A 3 mm plywood cross frame in an aircraft's body has its lower edge cut through where two lengthwise walls pass, 115 mm each side of the centre. A strap on the frame's front face has to carry the edge's load past both cuts.

- **Lower edge:** it follows the belly skin, about 128 mm below the chord plane at the centre, 112 at x 115, 73 at x 240 and 53 at x 330.
- **Frame:** its lower rim lies under windows from x 135 to 300 and from x 318 outward. It is 17 mm deep at their ends, but only 14 midway under the inner one, whose sill is straight while the belly curves; the windows should stay clear.
- **Walls:** 3 mm thick; they can be slotted from below to suit.
- **Load:** about 70 N of pull or push along the edge at 3.5 g.
- **Fitting:** it goes in from below, before the skin.
- **Quantity:** two a year.

Joining the two sides of each cut asks for one unbroken member, so the strap runs right across under both walls. It is laser-cut from 3 mm aircraft plywood with the face grain along it. It bonds and moves like the frame.

At the cuts its section copies the rim that it replaces, 17 x 3 mm. Strength doesn't decide this. The direct stress is 70 / 51 = 1.4 MPa. The strap also lies 3 mm off the frame's middle plane, which bends it by at most 70 x 3 = 210 N mm, or 210 / (17 x 3² / 6) = 8.2 MPa. Together that is 9.6 MPa, well under the 30 MPa that birch plywood bears along its face grain.

Under the inner windows the strap's top comes down to their straight sills. If it followed the belly at 17 mm all the way, it would stand up to 3 mm above them between about x 140 and 295. That leaves it 14 mm deep midway under the windows, and the full 17 mm at the cuts. Even if it bore the whole load alone where it is 14 mm deep, the stress would be 70 / 42 + 210 / 21 = 11.7 MPa, still well under 30.

It is 660 mm long and ends at x 330, just past the post between the windows. That leaves 213 mm of bonded length outside each cut. Over the last 70 mm it tapers from 14 to 8 mm deep, so that the load passes into the frame gradually and doesn't peel the glue at an abrupt end.

The part in FreeCAD (millimetres):

```python
"""Aft frame strap, drawn flat: x across the aircraft from its centre, y up from the chord plane, z forward from the middle of its thickness."""

import math

import FreeCAD as App
import Part
from FreeCAD import Vector

SWEEP = 47
JOINT_X = 570  # where the outer wings come off
APEX_Y, JOINT_TE = 2540, 2030  # trailing edge at the centreline and the joint
SEAM = 0.08  # half the glue line between two skins
BOND = 0.15  # glue line under the skins
NOSE_LAND, TAIL_LAND = 3, 1  # from the outline to the mould line, along the chord
STATIONS = (0, 0.005, 0.02, 0.06, 0.12, 0.2, 0.3, 0.42, 0.55, 0.7, 0.82, 0.92, 1)  # fractions of the chord
LOWER = {  # x: depths at the stations
    0: (0, 18, 37, 65, 94, 125, 154, 171, 166, 130, 86, 42, 0),
    100: (0, 17, 35, 62, 91, 122, 150, 165, 159, 122, 77, 33, 0),
    200: (0, 15, 30, 54, 78, 102, 123, 135, 130, 96, 53, 21, 0),
    300: (0, 14, 28, 49, 70, 89, 104, 111, 103, 72, 40, 16, 0),
    430: (0, 13, 25, 43, 60, 75, 85, 87, 77, 53, 30, 13, 0),
    JOINT_X: (0, 13, 25, 40, 53, 63, 68, 66, 56, 39, 24, 11, 0),
}
PLY = 3
STRAP_HALF, STRAP_TAPER, STRAP_END = 330, 90, 8


def tan(degrees):
    return math.tan(math.radians(degrees))


def spline(knots, values):
    """The natural cubic through the values, as a function."""
    n, h = len(knots), [b - a for a, b in zip(knots, knots[1:])]
    upper, right, bend = [0] * n, [0] * n, [0] * n
    for i in range(1, n - 1):
        pivot = 2 * (h[i - 1] + h[i]) - h[i - 1] * upper[i - 1]
        upper[i] = h[i] / pivot
        right[i] = (6 * ((values[i + 1] - values[i]) / h[i] - (values[i] - values[i - 1]) / h[i - 1]) - h[i - 1] * right[i - 1]) / pivot
    for i in range(n - 2, 0, -1):
        bend[i] = right[i] - upper[i] * bend[i + 1]

    def at(t):
        i = min(max(sum(k <= t for k in knots) - 1, 0), n - 2)
        a, b = (knots[i + 1] - t) / h[i], (t - knots[i]) / h[i]
        return a * values[i] + b * values[i + 1] + ((a**3 - a) * bend[i] + (b**3 - b) * bend[i + 1]) * h[i] ** 2 / 6

    return at


def leading(x):
    return x * tan(SWEEP)


def trailing(x):
    return APEX_Y + (JOINT_TE - APEX_Y) * x / JOINT_X


def ordinates(x):
    column = [spline(list(LOWER), [row[k] for row in LOWER.values()])(x) for k in range(len(STATIONS))]
    return spline([math.sqrt(s) for s in STATIONS], column)


def height(x, y):
    """z of the lower skin's inside over a point of the plan."""
    front, rear = leading(x) + NOSE_LAND, trailing(x) - TAIL_LAND
    return -(ordinates(x)(math.sqrt((y - front) / (rear - front))) + SEAM)


def edge(x, y, thick):
    """The lower edge of a plate that stands across the aircraft at y, a glue line inside the skin."""
    return max(height(x, y - thick / 2), height(x, y + thick / 2)) + BOND


y, thick, rim, window = 1790, PLY, 17, (135, 300)
strap_y = y - thick  # on the front face
full = STRAP_HALF - STRAP_TAPER


def strap_bottom(x):
    return Vector(x, edge(x, strap_y, thick), 0)


def strap_top(x):
    return strap_bottom(x) + Vector(0, min(rim, STRAP_END + (rim - STRAP_END) * (STRAP_HALF - x) / STRAP_TAPER), 0)


bottom = Part.BSplineCurve()
bottom.interpolate([strap_bottom(x) for x in range(0, STRAP_HALF + 1, 15)])
top = Part.BSplineCurve()
top.interpolate([strap_top(x) for x in range(0, full + 1, 15)])
profile = Part.Wire([
    bottom.toShape(),
    Part.LineSegment(strap_bottom(STRAP_HALF), strap_top(STRAP_HALF)).toShape(),
    Part.LineSegment(strap_top(STRAP_HALF), strap_top(full)).toShape(),
    top.toShape(),
    Part.LineSegment(strap_top(0), strap_bottom(0)).toShape(),
])
layer = Part.Face(profile).extrude(Vector(0, 0, thick / 2))
half = layer.fuse(layer.translated(Vector(0, 0, -thick / 2))).removeSplitter()

# keeps the frame's inner window clear, down to its straight sill
start, end = window
corners = [
    Vector(start, edge(start, y, thick) + rim, -thick),
    Vector(end, edge(end, y, thick) + rim, -thick),
    Vector(end, 0, -thick),
    Vector(start, 0, -thick),
]
opening = Part.Face(Part.makePolygon(corners + corners[:1])).extrude(Vector(0, 0, 2 * thick))
sill_corners = [e for e in opening.Edges if e.BoundBox.ZLength > thick and e.CenterOfMass.y < -1]
half = half.cut(opening.makeFillet(16, sill_corners))

result = half.fuse(half.mirror(Vector(0, 0, 0), Vector(1, 0, 0))).removeSplitter()
Part.show(result)
```
